On top of a quadcopter's mast, this base carries a satellite receiver and compass, and passes a 30 N sideways knock into the mast. The mast is a tube of 8 mm outside diameter with a 2.4 mm hole in one side, 10 mm below its end; the receiver's round board is 44 mm across and 1.6 mm thick, with parts 2.4 mm deep beneath, two opposite screw holes 18 mm from its centre, and a 3.5 mm lead that drops a quarter turn from them, 19 mm from the axis on the side of the mast's hole. A domed cap, 58 mm across outside and 55 mm inside at its rim, its inside half an ellipse 8 mm high, closes it from above and takes the two 2.2 mm tapping screws from below; 50 are made a year, for use mainly indoors.

Dish and mast socket are one piece, so a knock on the dish's rim crosses no joint on its way to the tube. I choose powder-printed PA12: it is not magnetic, and the hollow shape needs no mould.

The neck grips 18 mm of mast in an 8.2 mm bore that leaves room for glue, with a tapping screw into the mast's side hole as a second hold. Its wall is 1.1 mm. A 30 N knock at the rim acts 17 mm above the top of the thin neck: 510 N mm on 68 mm³ gives 7.5 MPa.

Above the mast's end the base is solid for 5.9 mm, then flares into a dish about 1.8 mm thick. Two bosses hold the board with its top level with the rim, and are counterbored below for the screw heads. A lip 1.2 mm high and 54.3 mm across centres the cap. The cap's dome draws in, so a 54.6 mm lip, with 0.2 mm of play at the rim, would have only 0.06 mm at its shoulder, 0.8 mm up: too little for printed parts, and the cap might jam before it seats. The 54.3 mm lip has 0.35 mm at the rim, which leaves 0.2 mm at the shoulder. The lead passes a close collar, 3.6 mm in bore. That is 0.1 mm wider than the lead, so the collar guides it but does not grip it, and alone would let a pull reach the solder joints. I therefore have the lead glued into the collar over its full 5 mm: that is 55 mm² of glue, and a bond of only 1 MPa holds a 55 N pull. To change the receiver, the old lead is cut and drilled out of the collar.

CAD program (build123d, mm):

```python
"""Puck base. Its origin lies in the seam with the cap, 13.5 mm above the mast's end.
MAST_TOP, HEAD_SCREW_Z, PUCK_Z and NECK_Z are heights above the ground on which the aircraft stands."""

from build123d import *

TAPPER_CLEAR = 2.4
TAPPER_PILOT = 1.8
BREAK = 0.3  # lead-in and edge chamfers
MAST_D = 8
MAST_TOP = 215
HEAD_SCREW_Z, HEAD_BOSS = 205, 8.6
PUCK_D = 58
PUCK_Z = 228.5
PUCK_WALL = 1.5
NECK_D = 10.4
NECK_Z = 197
PUCK_SCREW_R = 18
PUCK_LEAD_X = 19
LEAD_D = 3.5  # the receiver's lead
DOWN = (Align.CENTER, Align.CENTER, Align.MAX)
CUT = Mode.SUBTRACT
PUCK_SCREWS = [(0, s * PUCK_SCREW_R) for s in (-1, 1)]
MODULE_Z, PUCK_SEAT = -1.6, -4.5  # from the seam

rim, neck, foot, stop = PUCK_D / 2, NECK_D / 2, NECK_Z - PUCK_Z, MAST_TOP - PUCK_Z
bore, inside = MAST_D / 2 + 0.1, PUCK_D / 2 - PUCK_WALL - 0.35  # the cap's dome draws in, and leaves the lip 0.2 of this play at its shoulder
with BuildPart() as p:
    with BuildSketch(Plane.XZ):
        with BuildLine():
            Polyline((neck, -17), (neck, foot + 1), (neck - 0.5, foot), (bore + BREAK, foot), (bore, foot + BREAK), (bore, stop), (0, stop), (0, -7.6), (10, -7.4))
            ThreePointArc((10, -7.4), (20, -4.8), (inside - 1, -0.8))
            Polyline((inside - 1, -0.8), (inside - 1, 1.2), (inside - 0.4, 1.2), (inside, 0.8), (inside, 0), (rim, 0))
            Spline((rim, 0), (26, -3.4), (20, -6.6), (10, -9.3), tangents=[(-0.2, -1), (-1, -0.2)])
            ThreePointArc((10, -9.3), (6.5, -12.5), (neck, -17))
        make_face()
    revolve(axis=Axis.Z)
    with Locations(*[(x, y, MODULE_Z) for x, y in PUCK_SCREWS]):
        Cylinder(3.4, 4.5, align=DOWN)
        Hole(TAPPER_CLEAR / 2)
    with Locations(*[(x, y, PUCK_SEAT) for x, y in PUCK_SCREWS]):
        Cylinder(2.4, 6, align=DOWN, mode=CUT)
    with Locations((PUCK_LEAD_X, 0, MODULE_Z - 1.5)):  # a collar guides the lead, which is glued into it to keep its pull off the solder joints
        Cylinder(LEAD_D / 2 + 1.4, 5, align=DOWN)
        Hole(LEAD_D / 2 + 0.05)
    with Locations(Location((HEAD_BOSS, 0, HEAD_SCREW_Z - PUCK_Z), (0, 90, 0))):
        Cylinder(2.6, HEAD_BOSS - bore - 0.2, align=DOWN)
        Hole(TAPPER_PILOT / 2, HEAD_BOSS)

result = p.part
```
